- Holds two M16 screws that press an exchangeable tool tight onto a machine's coupler, so that a heavy pane doesn't rock.
- Datum: the rear face of the tool's upright plate, and the tool's centre plane.
- Two ears of the tool, 15 mm thick, stand on that face with their outer faces 130 mm apart. Their lower edges are level and run 55 mm back from the datum. The upright plate reaches 25 mm below them.
- The screws push upward on the lower edges of two coupler plates, 15 mm thick. These are centred 41 mm to either side and can be met 30 mm behind the datum, 7 mm above the ears' lower edges.
- Each screw presses with 30 kN.
- The screws are tightened at every tool change, in dirt and rain.
- 40 needed a year.

The screws push the coupler up, so the bar is pushed down and has to hang on to the tool. It lies under both ears and against the upright plate, and is welded to all three. Its outline of 130 x 55 mm simply follows the ears' outer faces and lower edges.

With square ends, that leaves too little room for the weld to the ears: outside, bar and ear are flush, and inside, the screw passes 1 mm from the ear. So the upper edge of both ends has a bevel of 8 x 8 mm, for a weld from outside. At 30 kN on 8 x 55 mm this weld sees 68 MPa from the straight pull. But the screw stands 20 mm inside the weld's middle, and so pries its root open. To hold the root shut, each ear also gets a 4 mm fillet weld on its inner face, 20 mm long in front of the screw and 15 mm behind it. So it stops short of the screw's hole, and it stays 3 mm below the coupler plate.

With the ears pulling at the outer welds, these 20 mm bend the bar by 30 000 x 0.020 = 600 N·m. The weakest section is through a screw hole, where 39 mm of width is left: at 25 mm thick it sees 600 000 / 4060 = 148 MPa, about two fifths of what S355 yields at, and the weld to the upright plate helps.

The thickness also gives the thread 25 mm of length, about one and a half diameters, which suits screws that are tightened so often.

The bar is laser cut, bevelled and tapped M16 at 41 mm to either side, 30 mm from the upright plate, so each screw meets the middle of its coupler plate.

CAD program (FreeCAD, mm):

```python
"""Clamp bar. It joins the ears under the coupler. Its two jack screws, at 30 kN each, press the tool onto the coupler and take the tool's roll without play.
x = 165 at the rear face of the upright plate, and y = 0 in the tool's centre plane. z = 0 on the face that lies under the ears, and z points down."""

import FreeCAD as App
import Part
from FreeCAD import Vector

EDGE_BREAK = 0.3  # blanks for paint are brushed until their cut edges are broken so far; it is drawn on the edges that a hand meets
ROCKER_T = 15
ROCKER_X = 33.5
EAR_X = 50
EAR_T = 15
TOOL_A = 165
CLAMP_BAR_A = 110
CLAMP_BAR_T = 25
BEVEL = 8  # on the upper edge of both ends, for the weld to the ears
JACK_A = 135
JACK = (16, 50)
JACKS = [(JACK_A, side * (ROCKER_X + ROCKER_T / 2)) for side in (1, -1)]

bar = Part.makeBox(TOOL_A - CLAMP_BAR_A, 2 * (EAR_X + EAR_T), CLAMP_BAR_T, Vector(CLAMP_BAR_A, -(EAR_X + EAR_T), 0))
bar = bar.makeChamfer(EDGE_BREAK, [e for e in bar.Edges if abs(e.Vertexes[0].Z - e.Vertexes[-1].Z) < 1e-6])

for x, y in JACKS:
    bar = bar.cut(Part.makeCylinder(JACK[0] / 2, CLAMP_BAR_T + 2, Vector(x, y, -1)))

for side in (-1, 1):
    corners = [
        Vector(0, side * (EAR_X + EAR_T), 0),
        Vector(0, side * (EAR_X + EAR_T), BEVEL),
        Vector(0, side * (EAR_X + EAR_T - BEVEL), 0),
    ]
    profile = Part.Face(Part.makePolygon(corners + corners[:1]))
    bar = bar.cut(profile.extrude(Vector(2 * TOOL_A, 0, 0)))

result = bar.removeSplitter()
Part.show(result)
```
